Main housing of a 3,500 rpm air chuck: cylinder behind, bearing nose in front. Stations run forward from its rear joint; angles start at a host bolt.

- Back plate: 150.01 mm spigot, 6 tall; on 168 mm, four M6 at 45° and a 6 mm dowel at 20°.
- Host: four M8 bolts on 164 mm, from the front.
- Piston: 149.7 mm, 0.7 MPa. Its shoulder must stop at 21 with 11 kN; ahead of that it is 138 mm and reaches 24.
- Sleeve: 61.988 mm, sliding 4 mm, sealed, guided up to the front end. It takes clamp air through holes at 35.5, or 31.5 when back.
- Bearings: 85 mm bore from 36.5, 13 wide; 80 mm bore from 81, 10 wide.
- Air collar: bores 84.834, 84.434 and 84.034 mm, stepping at its clamp groove (62) and release groove (71.5). Leave 0.017 mm a side.
- Cap: four M4 on 72 mm, at 93.

400 a year.

Guide, journals and air lands must run true to each other, so they are ground in one holding after the guide and lands are hardened. 42CrMo4 allows that and is strong enough for the flange. The piece is turned from a sawn slug in two chuckings, and 400 a year don't call for a forging die.

The cylinder is 150 mm, which leaves 2.5 mm of wall to the 9 mm bolt holes. Its ledge narrows to 140 mm and stops the piston on about 1,500 mm², or 7 MPa.

The nose only steps down towards the front: 85, then lands of 84.8, 84.4 and 84, then 80 mm. So each bearing passes freely to its own seat. Two clamp ducts and two release ducts run in the nose wall on a 74 mm circle, in opposite pairs for balance. The clamp ducts open into a groove from 30.7 to 37.2 that feeds the sleeve's holes at both ends of travel. O-ring grooves lie on both sides of it.

The model, in CadQuery:

```python
"""Body, with its rear joint at z = 0. Names that start with X_ are stations from the chuck's mounting face, 18 mm behind that joint."""

import math
import cadquery as cq

BREAK = 0.3  # small edges, and the mouths of tapped and reamed holes
EDGE = 0.5  # edges and lead-ins of fits
RIM_EDGE = 0.8  # outer rims and thread starts
LEAD = 1.0  # lead-ins for O-rings
DRILL_POINT = 118
FLANGE_D = 187
WAIST_D = 185.6  # relief between this rim's ground land and the back plate's
X_BODY = 18
X_LAND = 42.5
X_FLANGE = 53
BOLTS = 4
BOLT_CIRCLE = 164
BOLT_HOLE_D = 9  # ISO 273 clearance for M8
BOLT_SINK_D, BOLT_SINK_DEPTH, BOLT_SINK_EDGE, BOLT_HOLE_EDGE = 15, 9, 1.4, 0.8
CYLINDER_D = 150
X_LEDGE = 39  # front stop
LEDGE_D = 140
X_FLOOR = 43
PLATE_SCREWS, PLATE_SCREW_CIRCLE, PLATE_SCREW_ANGLE = 4, 168, 45
DOWEL_D, DOWEL_L, DOWEL_ANGLE = 6, 16, 20  # clocks the back plate on the body
DOWEL_PRESS = 0.02
DOWEL_DEPTH = DOWEL_L / 2 + 0.5
REAM_STOCK, REAM_ROOM = 0.2, 1  # the drill is so much smaller, and goes so much deeper
GUIDE_D = 62
REAR_BEARING = (85, 110, 13, 1, 93, 102, 7.1)
FRONT_BEARING = (80, 100, 10, 0.6, 86, 94.5, 5.6)
REAR_JOURNAL_D, JOURNAL_D = REAR_BEARING[0] + 0.01, FRONT_BEARING[0] + 0.01  # k5
ABUTMENT_D = 91
X_REAR_BEARING, X_FRONT_BEARING = 54.5, 99
X_WAVE = X_REAR_BEARING + REAR_BEARING[2]
X_NOSE = 111
LAND_DS = (84.8, 84.4, 84)
X_CLAMP_AIR, X_RELEASE_AIR = 80, 89.5
AIR_HOLE_D = 3
DUCTS = 2  # in opposite pairs, for balance
DUCT_CIRCLE, CLAMP_DUCT_ANGLE, RELEASE_DUCT_ANGLE, RELEASE_FEED_ANGLE = 74, 0, 90, 45
RELEASE_DUCT_D, RELEASE_DUCT_DEPTH = 5, 48
TRANSFER_D, X_TRANSFER, TRANSFER_W = 64.5, 48.7, 6.5
OIL_GROOVE_W = 4
X_OIL_GROOVE = X_RELEASE_AIR - OIL_GROOVE_W / 2
SCALLOP_D, SCALLOP_W = 20, 3  # open the ducts into these grooves
X_SCALLOP, X_OIL_SCALLOP = 51, X_RELEASE_AIR - SCALLOP_W / 2
GROOVE_W = 2.65
GUIDE_GROOVES = [(GUIDE_D + 3.3, x, GROOVE_W) for x in (44.7, 57, 101.5)]
CAP_SCREWS, CAP_SCREW_CIRCLE = 4, 72  # in line with the bolt holes
PITCH = {4: 0.7, 5: 0.8, 6: 1.0, 8: 1.25}
CAP_TAP = (4, 6.5, 8.5)  # thread, tapped depth, drilled depth
PLATE_TAP = (6, 11, 13.5)
DUCT_TAP = (5, 6.5, 38.5)  # for the clamp ducts' plugs; the tap drill goes on as the duct


def core_diameter(d, pitch):
    """Bore of a nut before its thread is cut."""
    return d - pitch


def point_length(d):
    """Length of a twist drill's point."""
    return d / 2 / math.tan(math.radians(DRILL_POINT / 2))


def half_section(origin, *corners):
    """Points (radius, z) from corners (diameter, station, chamfer), which run forward along the outside and back through the bore."""
    places = [cq.Vector(corner[0] / 2, corner[1] - origin) for corner in corners]
    points = []
    for before, here, after, corner in zip(places[-1:] + places, places, places[1:] + places[:1], corners):
        cut = [here + (other - here).normalized() * corner[2] for other in (before, after)] if len(corner) > 2 else [here]
        points += [(point.x, point.y) for point in cut]
    return points


BODY_SECTION = half_section(
    X_BODY,
    (WAIST_D, X_BODY, EDGE), (WAIST_D, X_LAND), (FLANGE_D, X_LAND), (FLANGE_D, X_FLANGE, RIM_EDGE),
    (ABUTMENT_D, X_FLANGE), (ABUTMENT_D, X_REAR_BEARING, BREAK), (REAR_JOURNAL_D, X_REAR_BEARING), (REAR_JOURNAL_D, X_WAVE),
    (LAND_DS[0], X_WAVE + EDGE), (LAND_DS[0], X_CLAMP_AIR - EDGE), (LAND_DS[1], X_CLAMP_AIR + EDGE), (LAND_DS[1], X_RELEASE_AIR - EDGE),
    (LAND_DS[2], X_RELEASE_AIR + EDGE), (LAND_DS[2], X_FRONT_BEARING, BREAK),
    (JOURNAL_D, X_FRONT_BEARING), (JOURNAL_D, X_NOSE, EDGE), (GUIDE_D, X_NOSE, EDGE), (GUIDE_D, X_FLOOR, EDGE),
    (LEDGE_D, X_FLOOR), (LEDGE_D, X_LEDGE, EDGE), (CYLINDER_D, X_LEDGE), (CYLINDER_D, X_BODY, LEAD))


def turned(points):
    """A half section, revolved about Z."""
    return cq.Workplane("XZ").polyline(points).close().revolve(360, (0, 0), (0, 1))


def bore_tool(*steps, edge=0.0, flat=False):
    """The room of a stepped hole that goes down from z = 0. Steps are (diameter, depth), widest first; the last ends in a drill's point unless flat."""
    points = [(0, 0)]
    if edge:
        points.append((steps[0][0] / 2 + edge, 0))
    start = edge
    for d, depth in steps:
        points += [(d / 2, -start), (d / 2, -depth)]
        start = depth
    points.append((0, -depth if flat else -depth - point_length(d)))
    return turned(points)


def tapped_hole(thread, tapped, drilled):
    """A blind tapped hole, the thread at its major diameter."""
    return bore_tool((thread, tapped), (core_diameter(thread, PITCH[thread]), drilled), edge=BREAK)


def reamed_hole(d, press, depth):
    """A blind hole that grips a dowel of diameter d."""
    return bore_tool((d - press, depth), (d - REAM_STOCK, depth + REAM_ROOM), edge=BREAK)


def on_circle(tool, circle_d, count, angle, z, rear=False):
    """Copies of a tool on a pitch circle in a face at z, with their Z out of that face."""
    if rear:
        tool = tool.rotate((0, 0, 0), (1, 0, 0), 180)
    shape = tool.val()
    return (
        cq.Workplane("XY", origin=(0, 0, z))
        .polarArray(circle_d / 2, angle, 360, count)
        .eachpoint(lambda place: shape.moved(place), useLocalCoordinates=True)
    )


def on_rim(tool, radius, count, angle, z):
    """Copies of a tool round a cylinder at z, with their Z pointing outward."""
    return on_circle(tool.rotate((0, 0, 0), (0, 1, 0), 90), 2 * radius, count, angle, z)


def scallops(angle, z):
    """The room of the scallops that open a pair of ducts into a groove."""
    return (
        cq.Workplane("XY", origin=(0, 0, z))
        .polarArray((DUCT_CIRCLE - SCALLOP_D) / 2, angle, 360, DUCTS)
        .circle(SCALLOP_D / 2)
        .extrude(SCALLOP_W)
    )


z_floor, z_nose, z_flange = X_FLOOR - X_BODY, X_NOSE - X_BODY, X_FLANGE - X_BODY
body = turned(BODY_SECTION)
for floor_d, station, width in GUIDE_GROOVES + [(TRANSFER_D, X_TRANSFER, TRANSFER_W), (TRANSFER_D, X_OIL_GROOVE, OIL_GROOVE_W)]:
    body = body.cut(cq.Workplane("XY", origin=(0, 0, station - X_BODY)).circle(floor_d / 2).extrude(width))

bolt_sink = bore_tool((BOLT_SINK_D, BOLT_SINK_DEPTH), edge=BOLT_SINK_EDGE, flat=True)
bolt_hole = bore_tool((BOLT_HOLE_D, X_FLANGE), edge=BOLT_HOLE_EDGE, flat=True)
body = (
    body
    .cut(on_circle(bolt_sink, BOLT_CIRCLE, BOLTS, 0, z_flange))
    .cut(on_circle(bolt_hole, BOLT_CIRCLE, BOLTS, 0, z_flange - BOLT_SINK_DEPTH))
    .cut(on_circle(tapped_hole(*PLATE_TAP), PLATE_SCREW_CIRCLE, PLATE_SCREWS, PLATE_SCREW_ANGLE, 0, rear=True))
    .cut(on_circle(reamed_hole(DOWEL_D, DOWEL_PRESS, DOWEL_DEPTH), PLATE_SCREW_CIRCLE, 1, DOWEL_ANGLE, 0, rear=True))
    .cut(on_circle(tapped_hole(*CAP_TAP), CAP_SCREW_CIRCLE, CAP_SCREWS, 0, z_nose))
)

# Clamp air: from the nose into two ducts, plugged at the cylinder's floor, and on into the transfer groove
clamp_feed = bore_tool((AIR_HOLE_D, (LAND_DS[0] - DUCT_CIRCLE) / 2))
body = (
    body
    .cut(on_rim(clamp_feed, LAND_DS[0] / 2, DUCTS, CLAMP_DUCT_ANGLE, X_CLAMP_AIR - X_BODY))
    .cut(on_circle(tapped_hole(*DUCT_TAP), DUCT_CIRCLE, DUCTS, CLAMP_DUCT_ANGLE, z_floor, rear=True))
    .cut(scallops(CLAMP_DUCT_ANGLE, X_SCALLOP - X_BODY))
)

# Release air: through the nose's wall, along the oil groove, and down two ducts into the cylinder
release_feed = bore_tool((AIR_HOLE_D, (LAND_DS[1] - GUIDE_D) / 2))
release_duct = bore_tool((RELEASE_DUCT_D, RELEASE_DUCT_DEPTH), edge=BREAK)
body = (
    body
    .cut(on_rim(release_feed, LAND_DS[1] / 2, DUCTS, RELEASE_FEED_ANGLE, X_RELEASE_AIR - X_BODY))
    .cut(on_circle(release_duct, DUCT_CIRCLE, DUCTS, RELEASE_DUCT_ANGLE, z_floor, rear=True))
    .cut(scallops(RELEASE_DUCT_ANGLE, X_OIL_SCALLOP - X_BODY))
)

result = body
```
